The flat top cover of a vehicle's base lies loose at the middle of its front edge. We need a small piece that ties it to the upright bulkhead just below.

Take the corner where the bulkhead's rear face meets the cover's underside as the datum; the two faces are square to each other. The bulkhead is 2 mm thick and has two 4.2 mm holes, 17 mm below the corner and 16 mm apart. The cover is 1.5 mm thick and has two 4.2 mm holes, 14 and 28 mm behind the corner, in line midway between the bulkhead's pair. A window in the bulkhead begins 34 mm below the corner and must stay open.

Someone may lift or lean on the cover there with 100 N. The piece is hidden, indoors and dry. Fitters reach past it, so it needs safe edges. 200 a year.

Two faces at right angles and four given holes lead to a plain angle. It is laser cut from 2 mm aluminium 5052, folded once and tumbled to take the edges off. It is out of sight and dry, so it stays uncoated.

Every outer edge lies 10 mm from the nearest rivet centre, which leaves metal all round a rivet head. That gives a top leg of 38 mm, an upright leg of 27 mm and a width of 36 mm. The upright leg ends 7 mm above the bulkhead's window.

The 100 N acts about 21 mm from the fold. Over a section of 36 x 2 mm this is 2,100/24 = 88 MPa, about half of what the alloy yields at.

The part in CadQuery (millimetres):

```python
"""Tie angle, drawn where it sits in the vehicle: x runs to the rear and z up. The corner of bulkhead and cover lies at x = -229, z = 250, and the middle of the piece at y = 26."""

import cadquery as cq

THICK = 2
BEND_R = 2
CORNER_R = 2
RIVET_HOLE = 4.2
TOP_Z = 250
TIE_RIVETS = [(-215, 26), (-201, 26)]
BULKHEAD_X = -231
TIE_WEB_RIVETS = [(18, 233), (34, 233)]

x, y = BULKHEAD_X + THICK, TIE_RIVETS[0][1]
back = BEND_R + THICK

angle = (
    cq.Workplane("XZ", origin=(0, y, 0))
    .moveTo(x, TOP_Z - 27)
    .lineTo(x, TOP_Z - back)
    .tangentArcPoint((x + back, TOP_Z), relative=False)
    .lineTo(x + 38, TOP_Z)
    .lineTo(x + 38, TOP_Z - THICK)
    .lineTo(x + back, TOP_Z - THICK)
    .tangentArcPoint((x + THICK, TOP_Z - back), relative=False)
    .lineTo(x + THICK, TOP_Z - 27)
    .close()
    .extrude(18, both=True)
    .edges("(|Z and >X) or (|X and <Z)")
    .fillet(CORNER_R)
)

top_holes = (
    cq.Workplane("XY", origin=(0, 0, TOP_Z))
    .pushPoints(TIE_RIVETS)
    .circle(RIVET_HOLE / 2)
    .extrude(-THICK)
)
web_holes = (
    cq.Workplane("YZ", origin=(x, 0, 0))
    .pushPoints(TIE_WEB_RIVETS)
    .circle(RIVET_HOLE / 2)
    .extrude(THICK)
)

result = angle.cut(top_holes).cut(web_holes)
```
